You are designing the tread of a half roller for an omnidirectional wheel. Eight rollers, at 45° to the axle and with their axes 65 mm from it, must together roll as a wheel of 82.5 mm radius.

Measure along the roller's axis from its middle. The tread has room from 5 to 43 mm; the carrier is inside that and the end washer beyond. It surrounds an aluminium core, 25 mm in diameter from 5 to 13 mm, then tapering to 18 mm at 43 mm. The core has two grooves, each 3 mm wide: one starts at 18 mm with a 21 mm root diameter, the other at 28 mm with 19 mm.

One half roller can carry 535 N, and is also pushed along its axis. Museum floors must not be scratched. We use 128 a year.

The wheel's radius sets the outside. The roller is 82.5 − 65 = 17.5 mm in radius at its middle and must shrink to 11.7 mm where the next roller takes over, 41 mm out. An arc of about 150 mm radius joins these points and is carried on to the tip at 43 mm, where the radius is 11.2 mm.

The material is TPU of 90 Shore A, firm enough for the load but kind to floors. It is moulded straight onto the primed core. The wall is 4.9 mm at the wide end and 2.2 mm at the tip, where the core's taper keeps it from running out.

The TPU fills both grooves as inner ribs, 0.9 to 1.4 mm deep, which hold the tread against axial push even if the bond weakens.

The outside only narrows toward the tip, so a mould that parts at the wide end releases it without slides. At 128 pieces a year, one cavity is enough.

The part in OpenSCAD (millimetres):

```openscad
// Roller tyre. Polyurethane, 90 Shore A, moulded on the primed core.

$fn = 96;
eps = 0.01;

WHEEL_R = 82.5;
ROLLERS = 8;
ROLLER_ANGLE = 45;
ROLLER_R = 17.5;
ROLLER_START = 5;
ROLLER_TIP = 43;
ROLLER_CIRCLE = WHEEL_R - ROLLER_R;
THRUST_D = 18;
CORE_ROOT_D = 25;
CORE_LAND = 13;
CORE_GROOVES = [[18, 21], [28, 19]];  // start and diameter; they key the tyre
CORE_GROOVE_W = 3;
TREAD_STEPS = 48;

// (radius, place along the pin) at which a roller meets the floor once the wheel has turned so far.
function roller_point(turn) =
    let (reach = WHEEL_R - ROLLER_CIRCLE / cos(turn))
    [
        reach * norm([cos(turn), sin(turn) * cos(ROLLER_ANGLE)]),
        ROLLER_CIRCLE * tan(turn) / sin(ROLLER_ANGLE) + reach * sin(turn) * sin(ROLLER_ANGLE)
    ];

// The arc that keeps the wheel round.
function crown_radius() =
    let (p = roller_point(180 / ROLLERS), r = p[0], s = p[1])
    (pow(s, 2) + pow(ROLLER_R - r, 2)) / (2 * (ROLLER_R - r));

function tread(s) = ROLLER_R - crown_radius() + sqrt(pow(crown_radius(), 2) - pow(s, 2));

CORE_OUTLINE = [
    [CORE_ROOT_D / 2, ROLLER_START - eps],
    [CORE_ROOT_D / 2, CORE_LAND],
    [THRUST_D / 2, ROLLER_TIP],
    [THRUST_D / 2, ROLLER_TIP + eps]
];

// Half of a roller core, as if it were solid.
module core_section() {
    difference() {
        polygon(concat(
            [[-eps, ROLLER_START - eps]],
            CORE_OUTLINE,
            [[-eps, ROLLER_TIP + eps]]
        ));
        for (groove = CORE_GROOVES)
            translate([groove[1] / 2, groove[0]])
                square([CORE_ROOT_D, CORE_GROOVE_W]);
    }
}

module tyre_section() {
    difference() {
        polygon(concat(
            [for (i = [0 : TREAD_STEPS])
                let (s = ROLLER_START + (ROLLER_TIP - ROLLER_START) * i / TREAD_STEPS)
                [tread(s), s]],
            [[0, ROLLER_TIP], [0, ROLLER_START]]
        ));
        core_section();
    }
}

rotate_extrude()
    tyre_section();
```
